Inside a robot joint, one part lines up motor, rear bearing and brake with the reducer. Heights run from the reducer's flange face.
- Reducer: flange 115 mm across, body 90 mm, reaching up to 27.5.
- Housing: its ledge lies at 4, above it a 94 mm bore. Twelve M4 screws on a 102 mm circle pass reducer and this part into the housing. A 3 x 10 dowel on the same circle, midway between two screws, is pressed into this part and enters a clearance hole in each of the other two.
- Stator: 85 mm across, from 38.5 to 51.5; windings reach 57. Rotor gap 0.6 mm.
- Rear bearing: 42 x 7, from 58 to 65, with a 2 mm high wave washer behind it, bore 35.
- Brake: 68 mm across, seated at 68.5, three M3 on a 60 mm circle. Three M3 posts on 78 carry the encoder.
- Three 2 mm motor leads and two 0.8 mm thermistor wires pass to the rear.
- Loads: output peak 150 N m, brake 2.4 N m.
- It should carry the winding's heat outward.
- 300 a year.

A 0.6 mm rotor gap leaves little room for seats that don't share an axis. So the bores step down from the open end: 90.04 for the reducer, 85.04 for the stator, 42.02 for the bearing, 36 through the back. All are turned in one chucking.

6061 bar machines quickly and conducts the stator's heat to the housing. The wall is 4.4 mm round the stator and 1.9 round the reducer's body. There it centres, and also carries the stator's heat and the torque of motor and brake to the flange; the brake's 2.4 N m shears it at only about 0.1 MPa. Outside it measures 93.92 for the housing's 94 bore.

The 150 N m crosses only the 4 mm flange, clamped between reducer and housing; twelve screws share it at about 245 N each. A dowel hole lines up the screw holes.

The back wall is 9 mm thick, enough for the bearing's pocket, the washer behind it and the M3 threads. Two 4.8 mm holes just outside the brake let the wires through.

CAD program (CadQuery, mm):

```python
"""Large motor can. The reducer's flange face, from which the brief counts heights, lies at z = -53; z runs up toward the brake."""

from math import cos, radians, sin
import cadquery as cq

od, pcd, n = 115, 102, 12  # size 25 strain wave unit, its input end made to order
screw_hole = 4.5  # clearance for M4
body, depth, rise, out = 90, 27.5, 21, -74
in_m = 3
can_d, can_t, stator, stack = 94, 4, 85, 13
hub, lift, back_wall = 20, 3, 9
bearing, washer = (30, 42, 7), (41.6, 35, 0.5, 2)  # bearing 6806
brake, brake_pcd, brake_m = 68, 60, 3
post_r, post_m = 39, 3
wire = 2
FIT = 0.04
SLIP = 0.08
SLIDING = 0.02
POST_ANGLES, BRAKE_ANGLES = (0, 120, 240), (60, 180, 300)
LEAD_ANGLE, PROBE_ANGLE = 180, 297  # the leads of the motor and of its thermistor through the back wall
LEAD_IN = 0.4
DRIVE_PIN = (3, 10)
PIN_TIGHT = 0.02  # a through hole that alone keeps its dowel is reamed this much under size

# heights along the axis, stacked from the reducer's output face
seat = out + rise
ledge = seat + can_t
back = seat + depth
input_z = back + 6
rotor_z = input_z + lift
stack_z = rotor_z + 2
wall_z = input_z + hub + in_m + 3
brake_z = wall_z + back_wall
washer_z = brake_z - 1.5 - washer[3]


def polar(r, angle):
    return r * cos(radians(angle)), r * sin(radians(angle))


def bolt_circle(d, n, start=0):
    return [polar(d / 2, start + 360 * k / n) for k in range(n)]


def holes(points, d, z0, z1):
    return cq.Workplane("XY", origin=(0, 0, z0)).pushPoints(points).circle(d / 2).extrude(z1 - z0)


def turned(outline):
    """Revolves (radius, height) points about z."""
    return cq.Workplane("XZ").polyline(outline).close().revolve(360, (0, 0, 0), (0, 1, 0))


def motor_can_outline():
    r, top, stator_r, pilot = (can_d - SLIP) / 2, stack_z + stack, (stator + FIT) / 2, (body + FIT) / 2
    bearing_r, lip, floor = (bearing[1] + SLIDING) / 2, washer[1] / 2 + 0.5, washer_z + washer[3]
    return [(pilot + 0.5, seat), (od / 2, seat), (od / 2, ledge), (r, ledge), (r, brake_z - 1), (r - 1, brake_z),
            (lip, brake_z), (lip, floor), (bearing_r, floor), (bearing_r, wall_z + LEAD_IN), (bearing_r + LEAD_IN, wall_z),
            (stator / 2 - 1, wall_z), (stator / 2 - 1, top), (stator_r, top),
            (stator_r, back + 1), (stator_r + 0.5, back + 0.5), (pilot, back + 0.5), (pilot, seat + 0.5)]


def lead_holes():
    """For the motor's leads and for its thermistor's, and their diameter."""
    d = round(2.4 * wire, 1)
    return [polar((brake + d) / 2, a) for a in (LEAD_ANGLE, PROBE_ANGLE)], d


can = (
    turned(motor_can_outline())
    .cut(holes(bolt_circle(pcd, n, 180 / n), screw_hole, seat, ledge))
    .cut(holes([polar(brake_pcd / 2, a) for a in BRAKE_ANGLES], brake_m, wall_z, brake_z))
    .cut(holes([polar(post_r, a) for a in POST_ANGLES], post_m, wall_z, brake_z))
    .cut(holes([(pcd / 2, 0)], DRIVE_PIN[0] - PIN_TIGHT, seat, ledge))
    .cut(holes(*lead_holes(), wall_z, brake_z))
)

result = can
```
